- Top member of a glazed door leaf in an air shower. It carries the door closer and the lock's armature on its inner face.
- Datum: the leaf's top edge and the middle of its width; x toward the latch.
- It stands between two uprights, 40 mm thick and 626 mm apart. The window's frame screws to its underside, 140 mm down, with 2.9 mm tapping screws at x -250, 0 and 250.
- Closer: four M5 screws at x -276 and -124, 100.5 and 119.5 mm down. It works with 18 N m.
- Armature: one M6 screw at x 278, 22.7 mm down, pulled off the face with up to 1800 N. Two 4 mm guide pins stand 25 mm to either side.
- Threaded plates, 24 mm wide and 132 mm high, lie inside behind the screws at x -276, -124 and 278.
- Wiped with isopropanol. 300 a year.

A closed section suits a member that is twisted by a closer and pulled by a lock. Rectangular tube of 140 x 40 x 1.2 in stainless 304 is flush with the uprights on both faces and needs only a square cut at 626 mm.

Its wall is too thin for M5 and M6 threads, so those screws only pass through it: 5.5 mm holes for the closer, 6.6 for the armature. The threads are in the plates inside. Each plate is held by two plug welds through 8 mm holes, six in all, and spans nearly the full face. The lock's pull so reaches the tube's corners and doesn't dish the wall.

The guide pins get 4.3 mm holes, which let the armature rock but not turn. Three 2.3 mm pilots in the underside take the window's tapping screws. Apart from those, every hole is in the inner face, and the outside stays plain.

CAD program (CadQuery, mm):

```python
"""Front top rail. The origin is the tube's middle, 70 mm below the leaf's top edge; x runs toward the latch, y toward the inner face, z up."""

import cadquery as cq

HEIGHT = 2100
SHEET = 1.2
PLATE = 2
BEND = 2 * SHEET  # what a square bend takes of each leg
ROOF_H = 115
FLOOR_Z = 47
ROOF_Z = HEIGHT - ROOF_H
CLEAR = {3: 3.4, 4: 4.5, 5: 5.5, 6: 6.6, 10: 11}
TAPPING_PILOT = 2.3
LEAF_W, LEAF_H, LEAF_T = 786, 1920, 40
STILE_W, DOOR_RAIL_H = 80, 140
FRAME_GAP = 2  # beside and above the welded frame; shims fill it and set the gaps round the leaf
OPENING_H = ROOF_Z - FLOOR_Z - FRAME_GAP - PLATE
FRAME_SPACER_L = 16
DOOR_STOP = FRAME_SPACER_L + SHEET
WINDOW_W = LEAF_W - 2 * STILE_W
PLUG_WELD_D = 8
CLOSER_X = -200
CLOSER_Z = 850
CLOSER_SCREWS = (152, 19)
CLOSER_PLUG_X, LOCK_PLUG_X = (-5, 45), (-45, 15)  # heights of the plug welds from the tube's middle
LOCK_X = 278
LOCK_W = 25
GUIDE_PIN_PITCH = 50
GUIDE_PIN_HOLE = 4.3
GLAZING_SCREW_PITCH = 250

STOP_Z = OPENING_H / 2 - DOOR_STOP
TOP_RAIL_Z = (LEAF_H - DOOR_RAIL_H) / 2
LOCK_Z = STOP_Z - LOCK_W / 2


def grid(x, z, x_pitch, z_pitch):
    return [(x + i * x_pitch / 2, z + j * z_pitch / 2) for i in (-1, 1) for j in (-1, 1)]


CLOSER_HOLES = grid(CLOSER_X, CLOSER_Z - TOP_RAIL_Z, *CLOSER_SCREWS)
CLOSER_PLUGS = [(CLOSER_X + side * CLOSER_SCREWS[0] / 2, z) for side in (1, -1) for z in CLOSER_PLUG_X]
LOCK_PLUGS = [(LOCK_X, z) for z in LOCK_PLUG_X]
ARMATURE = (LOCK_X, LOCK_Z - TOP_RAIL_Z)
GUIDE_PINS = [(LOCK_X + side * GUIDE_PIN_PITCH / 2, ARMATURE[1]) for side in (-1, 1)]
TOP_RAIL_PILOTS = [(i * GLAZING_SCREW_PITCH, 0) for i in (-1, 0, 1)]


def box_tube(width, height, length):
    bore = (
        cq.Workplane("XY")
        .box(length, width - 2 * SHEET, height - 2 * SHEET)
        .edges("|X")
        .fillet(BEND - SHEET)
    )
    return cq.Workplane("XY").box(length, width, height).edges("|X").fillet(BEND).cut(bore)


def pierce(body, plane, spots, d, reach=5):
    return body.copyWorkplane(plane).pushPoints(spots).circle(d / 2).cutBlind(reach)


def make_front_top_rail():
    inside = cq.Workplane("XZ", origin=(0, LEAF_T / 2, 0))
    underside = cq.Workplane("XY", origin=(0, 0, -DOOR_RAIL_H / 2))

    rail = box_tube(LEAF_T, DOOR_RAIL_H, WINDOW_W)
    rail = pierce(rail, inside, CLOSER_HOLES, CLEAR[5])
    rail = pierce(rail, inside, [ARMATURE], CLEAR[6])
    rail = pierce(rail, inside, GUIDE_PINS, GUIDE_PIN_HOLE)
    rail = pierce(rail, inside, CLOSER_PLUGS + LOCK_PLUGS, PLUG_WELD_D)
    rail = pierce(rail, underside, TOP_RAIL_PILOTS, TAPPING_PILOT)
    return rail


result = make_front_top_rail()
```
